Between a brake's fixed plate and its armature turns a friction disc, and this piece is its core: it carries two bonded linings, each 44 to 55 across and 1.5 thick, and passes 3.1 N m to a hub. With the brake applied the plate's rear face and the armature are 4.5 apart. The steel hub is a hexagon 30 across flats with 2 mm corner radii; its flats run from 12.5 ahead of the plate's rear face to 2.5 behind it. The disc must float along the hub, turn with it at up to 5000 rpm, and have no more than 0.7 degrees of free play. The plate is 3.8 thick with a 42 mm bore. The hub enters from the front, unseen by the fitter. 20,000 carriers are needed each year.

Two linings leave 1.5 for the flange. That alone would bear on the hub too narrowly: 3100 / (6 x 7.5) = 69 N at each corner over 1 mm, since the hub's flats end inside the flange. A boss 39 across therefore reaches 4.5 forward into the plate's bore, with 1.5 clear all round, and gives about 5 mm of contact.

The hexagon is 30.08 across flats. The 0.08 allows 2 x 0.04 / 7.5 rad, or 0.6 degrees, and still lets the disc slide. Its corners are rounded only 1 mm, so they clear the hub's 2 mm ones. A cone, 35.5 wide at the mouth and 1 deep, guides the hub in.

Aluminium 6061 keeps the turning mass low. The piece is turned and parted off in one holding, which keeps flange and boss square, and then the hexagon is broached.

CAD program (FreeCAD, mm):

```python
"""Disc carrier. z runs to the rear from the flange's front face, which lies 1.5 behind the plate's rear face; the boss points to -z."""

import FreeCAD as App
import Part
from FreeCAD import Vector
import math

CARRIER_T = 1.5
DISC_D = 55
CARRIER_BOSS_D, CARRIER_BOSS_L, CARRIER_MOUTH_D, CARRIER_MOUTH_L = 39, 4.5, 35.5, 1  # the boss reaches into the plate's bore; with the flange it bears on about 5 mm of the length of all six hub flats
HUB_AF = 30
HUB_PLAY = 0.08


def polar(radius, angle):
    return radius * math.cos(math.radians(angle)), radius * math.sin(math.radians(angle))


def half_section(*points):
    """The (radius, z) outline of a round feature."""
    corners = [Vector(r, 0, z) for r, z in points]
    return Part.Face(Part.makePolygon(corners + corners[:1]))


CARRIER_OUTSIDE = [(CARRIER_BOSS_D / 2 - 0.3, -CARRIER_BOSS_L), (CARRIER_BOSS_D / 2, 0.3 - CARRIER_BOSS_L), (CARRIER_BOSS_D / 2, 0), (DISC_D / 2, 0), (DISC_D / 2, CARRIER_T)]
CARRIER_BORE = [(CARRIER_MOUTH_D / 2, -CARRIER_BOSS_L), (HUB_AF / 2 - 0.2, CARRIER_MOUTH_L - CARRIER_BOSS_L), (HUB_AF / 2 - 0.2, CARRIER_T)]


def carrier_hexagon():
    corners = [Vector(*polar((HUB_AF + HUB_PLAY) / 2 / math.cos(math.radians(30)), a), -CARRIER_BOSS_L) for a in range(30, 360, 60)]
    prism = Part.Face(Part.makePolygon(corners + corners[:1])).extrude(Vector(0, 0, 2 * CARRIER_BOSS_L))
    return prism.makeFillet(1, [e for e in prism.Edges if e.BoundBox.ZLength > CARRIER_BOSS_L])


carrier = half_section(*CARRIER_OUTSIDE, *CARRIER_BORE[::-1]).revolve(Vector(0, 0, 0), Vector(0, 0, 1), 360)
carrier = carrier.cut(carrier_hexagon())

result = carrier
Part.show(result)
```
